An antenna on a robot's deck stands inside a length of drain pipe. Both need a foot.

1. Deck: 3 mm sheet with three holes for M6 screws from below, on a 38 mm radius at 0°, 135° and 225°. An 8 mm drain hole lies at 180° on the same radius.
2. Pipe: 110 mm outside, wall 2.2 mm, which may be 0.6 mm over. Three 4.2 mm tapping screws hold it, at 75°, 195° and 315°, 7 mm above its lower end. It must lift off without disturbing the antenna.
3. Antenna: an M8 stud, 14 mm long, in the centre, under a base of 56 mm diameter.
4. Water that gets into the pipe must run out.
5. Load: 50 N sideways on the pipe, 700 mm above the deck.
6. Rain and bleach. 20 a year.

PVC stands up to bleach, expands like the pipe and needs no coating. At 20 a year, turning from rod is quicker than any mould.

The foot is a disc with a step. The lower 6 mm has the pipe's 110 mm diameter and carries its end. The upper 14 mm is a plug of 104.4 mm, which only just enters a pipe whose wall is 0.6 mm too thick. Radial pilot holes, 3.3 mm wide and 13 mm deep, take the tapping screws at the plug's half height.

With 20 mm of height, the threads go straight into the plastic: M8 in the centre and three M6 from below. The push gives 35 N m. If one M6 screw takes it all against the far edge, 93 mm away, it pulls with 376 N, about 2 MPa in the thread.

A 5 mm hole drains the pipe through the deck's own.

CAD program (build123d, mm):

```python
"""Radome foot."""

from math import cos, radians, sin, tan
from build123d import *

UP = (0, 0, 1)
PILOT = {2.9: 2.3, 4.2: 3.3}  # holes for tapping screws
RADOME_D = 110
RADOME_WALL = 2.2
RADOME_FLANGE = 6
RADOME_PLUG = 14
RADOME_PCD = 76
RADOME_DRAIN = (-38, 0, 5)
RADOME_SPIGOT = RADOME_D - 2 * RADOME_WALL - 1.2  # a pipe's wall may be 0.6 over
TUBE_SCREWS = (75, 195, 315)
TUBE_PILOT = 13


def polar(r, angle):
    return r * cos(radians(angle)), r * sin(radians(angle))


def at(x, y, z, way=UP, across=None):
    """A place whose own z points along way, and its own x along across."""
    return Plane((x, y, z), x_dir=across, z_dir=way).location


RADOME_SCREWS = [polar(RADOME_PCD / 2, a) for a in (0, 135, 225)]


def outline(corners):
    """A face through corners (x, y), or (x, y, radius); a negative radius is a chamfer."""
    spots, edges, ends = [Vector(*c[:2]) for c in corners], [], []
    for corner, before, here, after in zip(corners, spots[-1:] + spots, spots, spots[1:] + spots):
        r, a, b = corner[2] if len(corner) > 2 else 0, (before - here).normalized(), (after - here).normalized()
        half = radians(a.get_angle(b)) / 2
        back = r / tan(half) if r > 0 else -r
        ends.append((here + a * back, here + b * back))
        if r > 0:
            edges.append(Edge.make_three_point_arc(ends[-1][0], here + (a + b).normalized() * (r / sin(half) - r), ends[-1][1]))
        elif r < 0:
            edges.append(Edge.make_line(*ends[-1]))
    edges += [Edge.make_line(p[1], q[0]) for p, q in zip(ends, ends[1:] + ends) if (p[1] - q[0]).length > 1e-6]
    return Face(Wire(edges))


def sized(spots, d):
    return [(x, y, d) for x, y in spots]


def turned(profile, place=Pos(), mode=Mode.ADD):
    """Revolves corners (radius, z) about the z of place."""
    revolve(place * Plane.XZ.location * outline(profile), Axis.Z.located(place), mode=mode)


def rod(place, d, z0, z1, mode=Mode.ADD):
    with Locations(place * Pos(0, 0, (z0 + z1) / 2)):
        Cylinder(d / 2, abs(z1 - z0), mode=mode)


def bore(place, d, z0, z1):
    rod(place, d, z0, z1, Mode.SUBTRACT)


def tube_seats(foot, d=RADOME_D):
    """Where the screws of the radome's tube, which stands at that height, cross a diameter."""
    return [at(*polar(d / 2, a), foot + RADOME_PLUG / 2, (*polar(1, a), 0)) for a in TUBE_SCREWS]


plug, top = RADOME_SPIGOT / 2, RADOME_FLANGE + RADOME_PLUG
with BuildPart() as part:
    turned([(0, 0), (RADOME_D / 2, 0, -0.5), (RADOME_D / 2, RADOME_FLANGE), (plug, RADOME_FLANGE), (plug, top, -1), (0, top)])
    for x, y, d in sized(RADOME_SCREWS, 6) + [(0, 0, 8), RADOME_DRAIN]:
        bore(Pos(x, y, 0), d, 0, top)
    for seat in tube_seats(RADOME_FLANGE, RADOME_SPIGOT):
        bore(seat, PILOT[4.2], -TUBE_PILOT, 0)

result = part.part
```
